An upright frame closes the rear of the battery bay in a survey aircraft's pod and ties the pod's inner structure together; 120 are needed a year. Measured from the centre plane (y) and the ground line (z), it meets the pod's shell, about 163 mm wide inside; a deck 3 mm thick and 100 mm wide that passes through at z 34 to 37; two upright walls 4 mm thick at y ±48, z 120 to 156; and the 3 mm tenons of two battery guides at y ±69.5, z 44 to 54. The battery, 133 mm wide and 78 mm high, stands on the deck ahead of it and pushes aft with 415 N at launch through a foam pad, and a 20 x 1.2 mm strap at z 58 to 78 must hold it to the frame. Two 5 mm power leads pass on one side and signal wires on the other, and a parachute bag lies above z 169.

The frame is flat and full of slots that position other pieces, so it is laser-cut from 4 mm plywood. Its outline follows the shell's inside and is glued there: 415 N over some 430 mm of edge, 4 mm wide, is only 0.24 MPa.

Deck, walls and guides get slots with 0.1 mm of play a side, so the frame sets their places while the glue cures. The strap passes through two slots 3 mm wide and 21 mm high, flush with the battery's sides, and so pulls the battery straight back against the pad.

Openings of 17 x 25 mm at y 55 to 72 take power on one side and signals on the other; their corners have a 6 mm radius. A 10 mm hole near the middle takes further leads. The top ends at z 168, just under the bag, with a relief 72 mm wide down to z 148.

The model, in CadQuery:

```python
"""Main frame. The cheeks, its two upright walls, run through it; the battery's strap passes through two slots and behind it."""

import math
import cadquery as cq

FUSELAGE = [  # x, half width, keel, deck, widest line, fullness, hump's half width, hump's crown
    (0, 3, 83, 89, 86, 2.2, 1, 87),
    (0.2, 16, 74, 99, 86, 2.2, 6, 92),
    (8, 35, 60, 114, 86, 2.3, 14, 100),
    (34, 55, 45, 127, 85, 2.5, 24, 106),
    (85, 72, 29, 139, 84, 2.9, 34, 112),
    (150, 82, 19, 147, 83, 3.3, 44, 118),
    (212, 86, 15, 152, 82, 3.6, 54, 126),
    (256, 87, 14, 155, 82, 3.7, 66, 136),
    (284, 87, 13, 156, 82, 3.7, 72, 168),
    (306, 87, 13, 156, 82, 3.7, 77, 214),
    (364, 86, 13, 156, 81, 3.6, 78, 238),
    (428, 81, 14, 155, 78, 3.4, 74, 242),
    (482, 68, 18, 150, 72, 3.1, 61, 228),
    (522, 53, 22, 135, 64, 2.8, 46, 207),
    (548, 42, 24, 108, 58, 2.6, 34, 188),
    (558, 37, 25, 92, 54, 2.5, 27, 130),
    (573, 30, 26, 80, 51, 2.3, 16, 70),
    (606, 20, 29, 68, 48, 2.1, 8, 55),
    (646, 15, 32, 63, 48, 2.0, 4, 50),
]
HUMP_FULLNESS, HUMP_BLEND = 2.9, 14
DRAFT = 2  # keel and deck lean so from the centre seam
WALL = 1.15
ROOM = WALL + 0.18  # so far inside the outer face lies what is bonded to a shell
PLY, THICK_PLY = 3, 4
MAIN_X = 395
DECK_Z = 34
BATTERY = (154, 133, 78)
BATTERY_PLAY = 1.5
GUIDE_Y = BATTERY[1] / 2 + BATTERY_PLAY
GUIDE_TENON = (44, 54)
CHEEK_Y = 48
CHEEK_TOP = 171
CHEEK_TAIL = (120, 156)
STRAP_Z, STRAP = 58, (20, 1.2)


def fuselage_row(t):
    """The row at t, counted along the control rows of a cubic B-spline."""
    ends = [tuple(2 * a - b for a, b in zip(FUSELAGE[i], FUSELAGE[j])) for i, j in ((0, 1), (-1, -2))]
    rows, k = [ends[0], *FUSELAGE, ends[1]], min(int(t), len(FUSELAGE) - 2)
    u = t - k
    shares = ((1 - u) ** 3, 3 * u**3 - 6 * u * u + 4, -3 * u**3 + 3 * u * u + 3 * u + 1, u**3)
    return [sum(s * v for s, v in zip(shares, column)) / 6 for column in zip(*rows[k : k + 4])]


def fuselage_section(t, count=22):
    """Points from the keel round the starboard side to the crown: the pod's oval, blended into the hump's."""
    x, half, keel, deck, mid, n, hump, crown = fuselage_row(t)
    fine, blend = [], HUMP_BLEND * min(max((crown - deck + 25) / 40, 0.01), 1)
    for k in range(361):
        across, up = abs(math.sin(math.radians(k / 2))), -math.cos(math.radians(k / 2))
        r = ((across / half) ** n + abs(up / (deck - mid if up > 0 else mid - keel)) ** n) ** (-1 / n)
        if up > 0:
            other = ((across / hump) ** HUMP_FULLNESS + (up / (crown - mid)) ** HUMP_FULLNESS) ** (-1 / HUMP_FULLNESS)
            r = max(r, other) + max(1 - abs(r - other) / blend, 0) ** 3 * blend / 4 * up
        fine.append(cq.Vector(x, r * across, mid + (r - r * across * math.tan(math.radians(DRAFT))) * up))
    run = [0]
    for a, b in zip(fine, fine[1:]):
        run.append(run[-1] + (b - a).Length)
    points = [fine[0]]
    for k in range(1, count):
        s = run[-1] * k / count
        i = sum(length <= s for length in run) - 1
        points.append(fine[i] + (fine[i + 1] - fine[i]) * ((s - run[i]) / (run[i + 1] - run[i])))
    return [*points, fine[-1]]


def fuselage(part, inset=0):
    """The body of the "nose" or the "pod", a little past their seam, or the "waist" across it; with inset, the room inside, or if negative the room that it takes."""
    first, last, count = {"nose": (0, 7.8, 22), "waist": (5, 10, 16), "pod": (6.9, 18, 38)}[part]
    grid, wires = [fuselage_section(first + (last - first) * k / count) for k in range(count + 1)], []
    for i, half in enumerate(grid):
        ahead, behind = grid[max(i - 1, 0)], grid[min(i + 1, count)]
        ring = [cq.Vector(half[1].x, -half[1].y, half[1].z), *half, cq.Vector(half[-2].x, -half[-2].y, half[-2].z)]
        points = [p - (ring[j + 2] - ring[j]).cross(behind[j] - ahead[j]).normalized() * inset for j, p in enumerate(half)]
        if i in (0, count):
            x = sum(q.x for q in points) / len(points)
            points = [cq.Vector(x, p.y, p.z) for p in points]
        step, lean = (points[1] - points[0]).Length, math.tan(math.radians(DRAFT))
        side = cq.Edge.makeSpline(
            points,
            tangents=[cq.Vector(0, step, step * lean), cq.Vector(0, -step, step * lean)],
            parameters=list(range(len(points))),
            scale=False,
        )
        wires.append(cq.Wire.assembleEdges([side, side.mirror("XZ")]))
    return cq.Solid.makeLoft(wires)


def frame_face(part, x):
    """The room inside the shell where the plane at x cuts it, moved to x = 0."""
    plane = cq.Face.makePlane(700, 700, cq.Vector(x, 0, 0), cq.Vector(1, 0, 0))
    cuts = fuselage(part, ROOM).intersect(plane).Faces()
    return max(cuts, key=lambda f: f.Area()).translate(cq.Vector(-x, 0, 0))


def slots(plate, y, t, zs):
    """For the tenons of a pair of upright plates, t thick, whose middles lie y off the centre."""
    z = sum(zs) / 2
    return plate.pushPoints([(y, z), (-y, z)]).rect(t + 0.2, zs[1] - zs[0] + 0.2).cutBlind(THICK_PLY)


blank = cq.Solid.extrudeLinear(frame_face("pod", MAIN_X + THICK_PLY), cq.Vector(THICK_PLY, 0, 0))
top = CHEEK_TOP - 3
frame = (
    cq.Workplane("YZ")
    .newObject([blank])
    .pushPoints([(0, (top + 300) / 2)])
    .rect(200, 300 - top)
    .cutBlind(THICK_PLY)
    .pushPoints([(0, DECK_Z + PLY / 2)])
    .rect(100.2, PLY + 0.2)
    .cutBlind(THICK_PLY)
)

notch = cq.Workplane("YZ").pushPoints([(0, 174)]).rect(72, 52).extrude(THICK_PLY).edges("|X").fillet(10)
frame = frame.cut(notch)

frame = slots(frame, CHEEK_Y, THICK_PLY, CHEEK_TAIL)
frame = slots(frame, GUIDE_Y + PLY / 2, PLY, GUIDE_TENON)

# power passes to starboard, signals to port
passages = (
    cq.Workplane("YZ")
    .pushPoints([(63.5, 114.5), (-63.5, 114.5)])
    .rect(17, 25)
    .extrude(THICK_PLY)
    .edges("|X")
    .fillet(6)
)
frame = frame.cut(passages)

strap_y, strap_z = BATTERY[1] / 2 + 1.5, STRAP_Z + STRAP[0] / 2
frame = (
    frame.pushPoints([(strap_y, strap_z), (-strap_y, strap_z)])
    .rect(3, STRAP[0] + 1)
    .cutBlind(THICK_PLY)
    .pushPoints([(-22, 123)])
    .circle(10 / 2)
    .cutBlind(THICK_PLY)
)

result = frame
```
